We need a part that takes the heat of a small computer into the air of a sealed plastic hull. There is no fan. The processor gives off 3 W, and your part should stay within 15 K of the air round it.

Datum: the middle of your underside, x lengthways, in mm. It rests on four towers at (±75, ±19), each taking a 3.5 mm screw from above with a 6.6 mm head. The computer's board, 72 x 80 and centred at (-11, -12), hangs beneath it on four M3 screws with 6 mm spacers, at (-42, ±19) and (20, ±19). The processor, 16 x 16, is centred at (-11, 0). Its face is 1.5 below yours, and a soft 2 mm pad fills the gap.

Above the underside, 26 is free. The part sits near the machine's tail, where weight is welcome. 50,000 a year.

Three watts into still air is a question of surface. A plain plate of 166 x 60 x 6 mm has about 0.023 m², and at 6 W/m²K would run 22 K above the air. Six fins, 18 mm high and 2 mm thick, raise that to 0.059 m², but not all of it counts. Still air hardly moves in the three 4 mm gaps between the middle fins, whose walls make up 0.018 m², and the board covers 0.004 m² of the underside. The 0.037 m² left brings the rise to about 14 K, only 1 K inside the limit and still to be tested. If it runs hotter, the two fins at y = ±3 should go: air can move in the 16 mm gap they leave, and the same sum then gives about 12 K.

The section is the same from end to end, so I have it extruded in 6063-T6, sawn to 166 mm, then drilled and tapped in a jig. The fins aren't evenly spaced. Two stand at the edges and four near the middle, which leaves an 18 mm lane on each side, centred on y = ±19. All eight holes lie in those lanes, so screw heads and drivers clear the fins.

The 6 mm base spreads the heat from the small processor and gives the M3 threads enough depth. With the fins it is 24 mm high, 2 mm under the limit. It weighs about 260 g, which suits its place in the tail.

The model, in CadQuery:

```python
"""Heat spreader."""

import cadquery as cq

CLEAR = {2.9: 3.3, 3.5: 4, 4.2: 4.8, 3: 3.4, 4: 4.5}
BOARD_T = 1.6
SPREADER_AT, SPREADER, SPREADER_HOLES = (195, -14, 150), (166, 60, 6), [(x, y) for x in (-75, 75) for y in (-19, 19)]  # in the tail, which it weighs down
SPREADER_FINS, SPREADER_FIN = (-29, -9, -3, 3, 9, 29), 18
VISION_HOLES = [(x, y) for x in (-31, 31) for y in (-7, 31)]
VISION_LIFT = 6
VISION_AT = (184, -26, SPREADER_AT[2] - VISION_LIFT - BOARD_T)
VISION_TAPS = [(VISION_AT[0] - SPREADER_AT[0] + x, VISION_AT[1] - SPREADER_AT[1] + y) for x, y in VISION_HOLES]


def spreader_section():
    """Across its length: (y, z), with the fins on top."""
    _, width, t = SPREADER
    fins = [point for y in SPREADER_FINS for point in ((y - 1, t), (y - 1, t + SPREADER_FIN), (y + 1, t + SPREADER_FIN), (y + 1, t))]
    return [*fins[1:-1], (width / 2, 0), (-width / 2, 0)]


spreader = (
    cq.Workplane("YZ")
    .polyline(spreader_section())
    .close()
    .extrude(SPREADER[0] / 2, both=True)
    .copyWorkplane(cq.Workplane("XY", origin=(0, 0, SPREADER[2])))
    .pushPoints(SPREADER_HOLES)
    .hole(CLEAR[3.5])
    .pushPoints(VISION_TAPS)
    .hole(3)  # tapped M3
)

result = spreader
```
